Four M8 bolts cross the 35 x 1.5 mm frame tube of a wheeled pressure washer, and this piece sits round each bolt inside the tube so that tightening does not flatten it. The clamped faces are 35 mm apart; measured inwards from the outer one, two of the bolts are carriage bolts whose 8 mm square neck reaches 3 mm in, while the other two are flange bolts with a plain shank and a flange about 18 mm across. Each bolt clamps with up to 15 kN, the cart stands in spray, and 24,000 pieces are needed a year.

One sleeve should serve both kinds of bolt, so it is made for the harder case, the square neck. The neck measures 11.3 mm over its corners; a 12.5 mm counterbore, 4 mm deep, clears it all round and leaves 1 mm below it. The rest of the bore is 8.5 mm for the M8 shank.

The sleeve is 35 mm long, the full width of the tube, so the clamping force runs from face to face through it and not through the 1.5 mm walls. With a 16 mm outside, the counterbored end keeps a ring of 78 mm2: 15 kN gives 192 MPa there, below the 235 MPa yield of S235.

That steel also welds well, so the sleeve can be fixed through the tube and coated with it. It is a plain lathe part from 16 mm bar, with no turning on the outside.

CAD program (CadQuery, mm):

```python
"""Sleeve. Counterbored for a carriage bolt's neck."""

import cadquery as cq

TUBE_D = 35
BOLT_HOLE = 8.5
SLEEVE_D, NECK_HOLE, NECK_DEPTH = 16, 12.5, 4

result = (
    cq.Workplane("XY")
    .circle(SLEEVE_D / 2)
    .extrude(-TUBE_D)
    .cut(cq.Workplane("XY").circle(BOLT_HOLE / 2).extrude(-TUBE_D))
    .cut(cq.Workplane("XY").circle(NECK_HOLE / 2).extrude(-NECK_DEPTH))
)
```
